- Closes the cell bay in the underside of a toy car and holds three AA cells up in it. 100,000 a year.
- Datum: x from the car's middle, y forward from the rear axle, z up from the floor. The chassis underside is flat at z = 7; its floor is 1.6 mm thick.
- Bay opening: x ±27.9, y 3.6 to 47.8. Its roof is at z = 23.1.
- Cells lie along x, up to 14.5 mm thick, axes at y = 11.1, 25.7 and 40.3. 23 g each.
- At x = ±14 the opening has two notches, 6.4 mm wide, that run on to y = 49.5 and cut through the bay's front wall up to z = 10.1. The chassis floor is flat in front of them.
- A boss at x = 13, y = -1 takes a 2.3 mm tapping screw.
- The door must open only with a tool, and the screw must stay with it.
- Dropped from 900 mm with cells in. The car rolls on hard floors.

One screw and two hooks are enough. The tongues at x = ±14 pass the notches, then the door slides forward and they lie on the chassis floor with 1.5 mm of overlap. They are 5.8 mm wide and 1.25 mm thick at the hook.

The plate is 2 mm ABS, moulded, and overlaps the opening by 1.3 mm, except at the two notches. That leaves 5 mm to the floor. An ear reaches back to the screw, so the boss can stand outside the bay.

Two ribs rise 1.5 mm to z = 8.5. Up to the roof that leaves 14.6 mm, so the thickest cell fits and can't rattle far.

The screw hole is 2.5 mm, but its outermost 0.4 mm is only 2.1 mm. The 2.3 mm thread winds through this lip once and is then held captive, with no washer or clip to buy.

The part in FreeCAD (millimetres):

```python
"""Battery door."""

import FreeCAD as App
import Part
from FreeCAD import Vector

CLEAR = 2.5
FLOOR = 7
FLOOR_TOP = 8.6
BAY_X = 27.7
BAY_Y = (3.8, 47.6)
CELL_Z = 15.7
DOOR_SCREW = (13, -1)
DOOR_TONGUE = 14
DOOR_WALL = 2


def pad(points, way):
    """A closed outline through 3D points, extruded along way."""
    return Part.Face(Part.makePolygon(points + points[:1])).extrude(way)


def post(at, d, start, end):
    """A round pin or hole of diameter d at its start."""
    return Part.makeCylinder(d / 2, end - start, Vector(at[0], at[1], start))


def both(*solids):
    return [*solids, *[s.mirror(Vector(0, 0, 0), Vector(1, 0, 0)) for s in solids]]


x, y = DOOR_SCREW
front = BAY_Y[1]
tongue = [(front - 0.6, FLOOR - 1), (front + 1.5, FLOOR - 1), (front + 1.5, FLOOR_TOP + 0.05), (front + 3.4, FLOOR_TOP + 0.05), (front + 3.4, 9.9), (front - 0.6, 9.9)]
outline = [(-BAY_X - 1.5, BAY_Y[0] - 1.5), (x - 8, BAY_Y[0] - 1.5), (x - 3.5, y - 3.4), (x + 3.5, y - 3.4), (x + 8, BAY_Y[0] - 1.5), (BAY_X + 1.5, BAY_Y[0] - 1.5), (BAY_X + 1.5, front + 1.5), (-BAY_X - 1.5, front + 1.5)]

door = pad([Vector(u, v, FLOOR - DOOR_WALL) for u, v in outline], Vector(0, 0, DOOR_WALL))

# upright edges have their centres at half the wall
upright = [e for e in door.Edges if abs(e.CenterOfMass.z - (FLOOR - DOOR_WALL / 2)) < 1e-4]
door = door.makeFillet(2, [e for e in upright if abs(abs(e.CenterOfMass.x) - BAY_X - 1.5) < 1e-4])
upright = [e for e in door.Edges if abs(e.CenterOfMass.z - (FLOOR - DOOR_WALL / 2)) < 1e-4]
door = door.makeFillet(3, [e for e in upright if abs(e.CenterOfMass.y - (y - 3.4)) < 1e-4])

hook = pad([Vector(DOOR_TONGUE - 2.9, v, w) for v, w in tongue], Vector(5.8, 0, 0))
rib = Part.makeBox(1.3, front - 2 - (BAY_Y[0] + 3), CELL_Z - 7.2 - FLOOR, Vector(19, BAY_Y[0] + 3, FLOOR))
door = door.multiFuse(both(hook, rib)).removeSplitter()

# the screw's thread winds through the lip, which then keeps it captive
door = door.cut(post(DOOR_SCREW, CLEAR, FLOOR - DOOR_WALL + 0.4, 8))
door = door.cut(post(DOOR_SCREW, 2.1, 4, 8))

result = door.removeSplitter()
Part.show(result)
```
